A camera housing is screwed to the outside of a robot's hull, and its cable enters the hull through a round duct. Water and mud must not follow it. This part closes the joint. All diameters are on the duct's axis.

- The duct's spigot is 16 mm across and passes through a 16.5 mm hole in a flat aluminium wall.
- A shoulder on the spigot, 22 mm across, stops 2.0 mm from the wall when the housing is screwed down.
- The housing is printed, so allow ±0.3 mm on that gap.
- Nothing moves once it is fitted. The housing's screws stand well away from the duct, so the push on the shoulder must stay small.
- The part has to stay on the housing while that is offered up.
- -20 to 50 °C, outdoors; 200 a year.

The gap's tolerance settles the kind of seal. A thin hard ring would either leak or push the housing off its seat when the gap is 0.3 mm out. Closed-cell foam tolerates that with little force.

I cut a plain ring from 3 mm sheet. In the 2.0 mm gap it is squeezed by a third. At 1.7 mm it is squeezed by 43%, and at 2.3 mm still by 23%.

The bore is 16 mm, so the spigot centres it. The outside is 22 mm, the full width of the shoulder. That leaves a band 2.75 mm wide on the wall outside the 16.5 mm hole. One face is adhesive and holds the ring on the shoulder during assembly.

The part in FreeCAD (millimetres):

```python
"""Port gasket."""

import FreeCAD as App
import Part
from FreeCAD import Vector

PORT = (13, 16, 22)
PORT_GASKET_T = 3

gasket = Part.makeCylinder(PORT[2] / 2, PORT_GASKET_T)
gasket = gasket.cut(Part.makeCylinder(PORT[1] / 2, PORT_GASKET_T))

result = gasket
Part.show(result)
```
